Front housing of a servo motor. It carries the front bearing, centres the stator and bolts to the machine. Distances run rearward from the mounting face, angles from the top, counterclockwise seen from the machine.

- Machine: 86 mm square face, four M6 screws in 6.6 mm holes on a 69.6 mm square with their heads behind, pilot 73 × 2 mm.
- Bearing 20 × 42 × 12, front face at 2.5 mm, fixed endways; 834 N radial. A ring on the shaft, 27 mm across, turns in front of it.
- Stator: 84.96 mm across, front face at 28 mm. The rotor runs in it with a gap of 0.14 mm.
- Winding ends: from radius 26 mm out to an octagon 70.2 mm across flats (radius 38 mm at its corners), with flats at 12° and every 45°, reaching forward to 14.5 mm.
- Four M4 tie screws on radius 40 at 57° and every 90°, heads below the face.
- Dowel 2.5 mm on radius 39 at 192°.
- 2,000 a year.

The gap of 0.14 mm rules the layout. The 42 mm bearing seat and the 85 mm recess for the stator both open to the rear, so one chucking turns them true to each other. The stator has only 0.02 mm a side in the bell's eight short lips, 2 mm long.

I die-cast the bell in A380, with a floor of 3.5 mm inside the pilot and 3 mm outside it, and about 3 mm of wall at its four flats. The bearing's boss is 49 mm across and ends at 20.5 mm, which leaves about 4 mm of metal behind the circlip groove. A 36 mm hole in front leaves a 3 mm shoulder for the outer ring and clears the turning one. Four ribs, 2.5 mm thick at their edge, tie the boss to the wall and stop at 12 mm, short of the windings.

The flange is 8 mm thick. Pockets beside each mounting hole keep its corners from casting thick, and scoops of 6.2 mm radius behind it take the M6 heads. The tie screws' heads sink 4.5 mm. Pilot, mounting face, seats and holes are machined, and the rest of the outside is painted.

CAD program (CadQuery, mm):

```python
"""Front bell. z = 0 is the mounting face and z points forward, to the machine, so distances rearward are negative here.
x points to the top, and angles run from x toward y."""

from math import cos, radians, sin, sqrt, tan
import cadquery as cq

STACK_FRONT = -28
REAR_BELL_LENGTH = 41
FLANGE, FLANGE_T, FLANGE_CORNER = 86, 8, 2
MOUNT_PITCH, MOUNT_HOLE, SCOOP_R = 69.6, 6.6, 6.2
PILOT_D, PILOT_BORE, PILOT_H = 73, 66, 2
BELL_D = 94
LIP_H = 2
LIP_NOTCH = 26
SCOOP_NOTCH = 9
ROOT_BLEND = 1
FLANGE_EDGE = 0.8
CAVITY_D, CAVITY_FLATS, BELL_WALL, FLOOR_BLEND = 83, 79.6, 3, 1.2
DRAFT_OUT, DRAFT_IN, DRAFT_PIN, CAST_STOCK = 0.8, 1.5, 2, 0.5
TIE_R = 40
TIE_A = 57
TIE_BOSS = 8.4
TIE_SINK = 4.5
POCKET_RIM = 2
POCKET_LAND = 5.3
M4_CLEAR = 4.5
M4_SINK_D = 8
LEAD_IN = 0.5
FRONT_BOSS_D, FRONT_BOSS_END, FRONT_HOLE, RIB_T, RIB_END = 49, -20.5, 36, 2.5, -12
DOWEL_D = 2.5
DOWEL_SEAT = 5.5
DOWEL_GRIP = 0.02
DOWEL_BOSS = 5.5
DOWEL_R, STACK_DOWEL_A = 39, TIE_A + 135  # only the stack's dowel is in this part; it clocks the stator
FRONT_BEARING = (20, 42, 27, 12)
FRONT_BEARING_AT = -2.5
FRONT_BEARING_END = FRONT_BEARING_AT - FRONT_BEARING[3]
BORE_CLIP = dict(groove=44.5, slot=1.85, thick=1.75, lug=5.9, back=4.1, hole=2.5, gap=7.1)  # DIN 472
STATOR_D = 85
POLES = 8
POLE_PITCH = 360 / POLES


def polar(r, angle):
    return r * cos(radians(angle)), r * sin(radians(angle))


def circle_of(r, first, count):
    return [polar(r, first + 360 * k / count) for k in range(count)]


def slope(angle, length):
    return length * tan(radians(angle))


def revolved(points):
    """A solid turned about z, from (radius, z) corners."""
    return cq.Workplane("XZ").polyline(points).close().revolve(360, (0, 0, 0), (0, 1, 0))


def cylinders(places, d, z, height):
    return cq.Workplane("XY", origin=(0, 0, z)).pushPoints(places).circle(d / 2).extrude(height)


def drawn_down(profile, z, depth, draft):
    """The profile, moved to z and extruded rearward; it narrows by draft."""
    return profile.extrude(depth, taper=draft).mirror("XY").translate((0, 0, z))


TIES = circle_of(TIE_R, TIE_A, 4)
MOUNTS = circle_of(MOUNT_PITCH / sqrt(2), 45, 4)
STACK_DOWEL = polar(DOWEL_R, STACK_DOWEL_A)
DOWEL_FIT = DOWEL_D - DOWEL_GRIP


def bell_lips(bore):
    shrunk = slope(DRAFT_OUT, CAST_STOCK - STACK_FRONT)
    lips = (
        cq.Sketch()
        .circle(BELL_D / 2 - shrunk)
        .rect(FLANGE - 2 * shrunk, FLANGE - 2 * shrunk, mode="i")
        .circle(bore / 2, mode="s")
        .rect(2 * FLANGE, LIP_NOTCH, mode="s")
        .rect(LIP_NOTCH, 2 * FLANGE, mode="s")
        .rect(2 * FLANGE, SCOOP_NOTCH, angle=45, mode="s")
        .rect(2 * FLANGE, SCOOP_NOTCH, angle=135, mode="s")
    )
    return cq.Workplane("XY", origin=(0, 0, STACK_FRONT - LIP_H)).placeSketch(lips).extrude(LIP_H)


def bell_room(mouth, floor):
    """A bell's hollow follows its outside, from z = mouth to z = floor."""
    outline = cq.Sketch().circle(CAVITY_D / 2).rect(CAVITY_FLATS, CAVITY_FLATS, mode="i")
    return (
        cq.Workplane("XY", origin=(0, 0, mouth))
        .placeSketch(outline)
        .extrude(floor - mouth, taper=DRAFT_IN)
        .faces(">Z")
        .edges()
        .fillet(FLOOR_BLEND)
    )


def drafted(places, d, start, end, draft):
    """Cones of diameter d at z = start, which widen by draft toward z = end."""
    radii = (d / 2, d / 2 + slope(draft, abs(end - start)))
    low, high = radii if start < end else radii[::-1]
    cones = [cq.Solid.makeCone(low, high, abs(end - start), cq.Vector(x, y, min(start, end))) for x, y in places]
    return cq.Workplane(obj=cq.Compound.makeCompound(cones))


def inner_bosses(places, d, tip, root):
    """Bosses that stand on a bell's floor or against its wall."""
    inside = cq.Workplane("XY").circle(CAVITY_D / 2 + 0.4).extrude(2 * REAR_BELL_LENGTH, both=True)
    return drafted(places, d, tip, root, DRAFT_IN).intersect(inside)


def flange_pockets(top):
    """One on each side of a mounting hole keeps the corner from casting thick."""
    edge, land, r = FLANGE / 2 - POCKET_RIM, MOUNT_PITCH / 2 - POCKET_LAND, CAVITY_D / 2 + 1.5
    first = (edge, sqrt(r**2 - edge**2))
    outline = (
        cq.Sketch()
        .polygon([first, (edge, land), (sqrt(r**2 - land**2), land), first])
        .vertices()
        .fillet(FLOOR_BLEND)
    )
    pocket = drawn_down(cq.Workplane("XY").placeSketch(outline), top, top + TIE_SINK, DRAFT_PIN + 1)
    pockets = pocket.union(pocket.mirror("XZ"))
    for angle in (90, 180):
        pockets = pockets.union(pockets.rotate((0, 0, 0), (0, 0, 1), angle))
    return pockets


def scoops():
    """For the heads of the mounting screws."""
    return drafted(MOUNTS, 2 * SCOOP_R, -FLANGE_T, STACK_FRONT - LIP_H, DRAFT_OUT).edges(">Z").fillet(ROOT_BLEND)


FRONT_PINS_MEET = (STACK_FRONT - TIE_SINK) / 2


def at_flange_corner(edge):
    """Whether an edge is a corner arc on the back of the flange."""
    c = edge.Center()
    return abs(c.z + FLANGE_T) < 0.01 and min(abs(c.x), abs(c.y)) > FLANGE / 2 - FLANGE_CORNER


def front_bell_casting():
    """As it leaves the die, which parts at the flange face."""
    top, shoulder, floor = CAST_STOCK, STACK_FRONT - CAST_STOCK, -BELL_WALL
    rim, seat = STATOR_D / 2 - CAST_STOCK, FRONT_BEARING[1] / 2 - CAST_STOCK
    outline = cq.Sketch().rect(FLANGE, FLANGE).vertices().fillet(FLANGE_CORNER)
    bell = drawn_down(cq.Workplane("XY").placeSketch(outline), top, top - STACK_FRONT, DRAFT_OUT)
    # corners turned back behind the flange
    relief = (
        revolved([(BELL_D / 2 - slope(DRAFT_OUT, top + FLANGE_T), -FLANGE_T), (BELL_D / 2 - slope(DRAFT_OUT, top - STACK_FRONT), STACK_FRONT),
                  (FLANGE, STACK_FRONT), (FLANGE, -FLANGE_T)])
        .faces(">Z")
        .edges(cq.selectors.RadiusNthSelector(0))
        .fillet(ROOT_BLEND)
    )
    bell = bell.cut(relief).edges().filter(at_flange_corner).fillet(FLANGE_EDGE)
    bell = bell.union(cylinders([(0, 0)], 2 * rim, shoulder, CAST_STOCK))
    bell = bell.union(bell_lips(2 * rim)).cut(scoops())
    # room for the coil ends, with bosses and ribs
    bell = (
        bell.cut(bell_room(shoulder, floor))
        .union(inner_bosses([(0, 0)], FRONT_BOSS_D, FRONT_BOSS_END, floor + 1))
        .edges(cq.selectors.NearestToPointSelector((0, 0, floor)))
        .fillet(FLOOR_BLEND)
    )
    bell = bell.union(inner_bosses(TIES, TIE_BOSS, shoulder, floor + 1))
    bell = bell.union(inner_bosses([STACK_DOWEL], DOWEL_BOSS, shoulder, floor + 1))
    bell = bell.union(inner_bosses(TIES, M4_SINK_D + BELL_WALL, -TIE_SINK - 2, floor + 1))
    ribs = (
        cq.Workplane("XY")
        .polarArray((FRONT_BOSS_D + CAVITY_FLATS) / 4, TIE_A - POLE_PITCH, 360, 4)
        .rect((CAVITY_FLATS - FRONT_BOSS_D) / 2 + 4, RIB_T + 0.5)
    )
    bell = bell.union(drawn_down(ribs, floor + 1, floor + 1 - RIB_END, DRAFT_IN))
    # pilot, and the cored bearing seat
    bell = bell.union(revolved([(PILOT_BORE / 2 - 0.2, top), (PILOT_D / 2 + CAST_STOCK, top), (PILOT_D / 2 + CAST_STOCK - 0.1, PILOT_H + top),
                                (PILOT_BORE / 2 - 0.1, PILOT_H + top)]))
    seat_floor, hole = FRONT_BEARING_AT - CAST_STOCK, FRONT_HOLE / 2 - CAST_STOCK
    bell = bell.cut(revolved([(0, top), (hole - 0.1, top), (hole, seat_floor), (seat - slope(DRAFT_IN, seat_floor - FRONT_BOSS_END), seat_floor),
                              (seat, FRONT_BOSS_END), (0, FRONT_BOSS_END)]))
    # cored pockets and holes
    bell = bell.cut(flange_pockets(top))
    bell = bell.cut(drafted(TIES, M4_SINK_D, -TIE_SINK, PILOT_H + top, DRAFT_PIN + 1))
    bell = bell.cut(drafted(MOUNTS, MOUNT_HOLE - CAST_STOCK, top, -FLANGE_T, -DRAFT_PIN - 1))
    for mouth in (-TIE_SINK, shoulder):
        bell = bell.cut(drafted(TIES, M4_CLEAR - 1.4, FRONT_PINS_MEET, mouth, DRAFT_PIN))
    return bell


def front_seat_profile():
    """The bearing's seat and the hole beyond it, from the boss's end inward, as (radius, z)."""
    seat = FRONT_BEARING[1] / 2
    return [(seat + LEAD_IN, FRONT_BOSS_END), (seat, FRONT_BOSS_END + LEAD_IN), (seat, FRONT_BEARING_AT), (FRONT_HOLE / 2, FRONT_BEARING_AT), (FRONT_HOLE / 2, CAST_STOCK)]


def stack_seat():
    """The recess in the lips, from their ends to the shoulder."""
    r = STATOR_D / 2
    return [(r + 0.3, STACK_FRONT - LIP_H), (r, STACK_FRONT - LIP_H + 0.3), (r, STACK_FRONT), (TIE_R - TIE_BOSS, STACK_FRONT)]


def pilot_profile():
    """The flange face and the pilot, from the axis outward."""
    inner, outer = PILOT_BORE / 2, PILOT_D / 2
    return [(inner - 1, PILOT_H), (outer - LEAD_IN, PILOT_H), (outer, PILOT_H - LEAD_IN), (outer, 0), (FLANGE / sqrt(2), 0)]


seat = stack_seat()
face = pilot_profile()
bell = (
    front_bell_casting()
    .cut(revolved([*seat, (seat[-1][0], seat[0][1])]))
    .cut(revolved([(0, FRONT_BOSS_END), *front_seat_profile(), (0, CAST_STOCK)]))
    .cut(cylinders([(0, 0)], BORE_CLIP["groove"], FRONT_BEARING_END - BORE_CLIP["slot"], BORE_CLIP["slot"]))
    .cut(revolved([*face, (face[-1][0], 2 * PILOT_H), (face[0][0], 2 * PILOT_H)]))
    .cut(cylinders(MOUNTS, MOUNT_HOLE, -FLANGE_T - 0.5, 2 * FLANGE_T + 1))
    .cut(cylinders(TIES, M4_CLEAR, STACK_FRONT, -STACK_FRONT))
    .cut(cylinders([STACK_DOWEL], DOWEL_FIT, STACK_FRONT, DOWEL_SEAT))
)

result = bell
```
